- Keeps the upper run of a robot's rubber track from sagging.
- It turns on a fixed steel journal, 15.85 mm in diameter and 100.6 mm long, held between a shoulder and a washer.
- Datum: the journal's axis. The track's inner face passes 34 mm above it.
- Two rows of horns hang from that face, 18 mm deep and 48 mm across together, centred on the journal's length.
- Load: 22 N of track, ten times that in shocks. Speed: about 420 rpm.
- Grit, mud and water get in, and nobody will grease it.
- 600 a year.

With so little load and no grease, the roller can be its own bearing. Acetal slides on steel when wet and does not rust. Ball bearings with seals would add two bought parts to each of 600 rollers. At 420 rpm the bore slides at only 0.35 m/s, and 220 N on a 16 × 100 mm bore is about 0.14 MPa.

It is turned from bar in one piece, 100 mm long with a 16 mm bore. Two 68 mm lands, each 24 mm wide, carry the belt. Between them the diameter drops to 28 mm. This leaves 2 mm under the horns' tips and 2 mm beside them, and still 6 mm of wall round the journal.

The outer edges have 2 mm chamfers.

CAD program (CadQuery, mm):

```python
"""Return roller."""

import cadquery as cq

WHEEL_W = 100
TYRE_W = 24
ROLLER_D = 68

w, d = WHEEL_W, ROLLER_D

groove = (
    cq.Workplane("XY", origin=(0, 0, TYRE_W))
    .circle(d)
    .circle(28 / 2)
    .extrude(w - 2 * TYRE_W)
)

result = (
    cq.Workplane("XY")
    .circle(d / 2)
    .circle(16 / 2)
    .extrude(w)
    .edges("%CIRCLE")
    .edges(cq.selectors.RadiusNthSelector(-1))
    .chamfer(2)
    .edges("%CIRCLE")
    .edges(cq.selectors.RadiusNthSelector(0))
    .chamfer(0.5)
    .cut(groove)
)
```
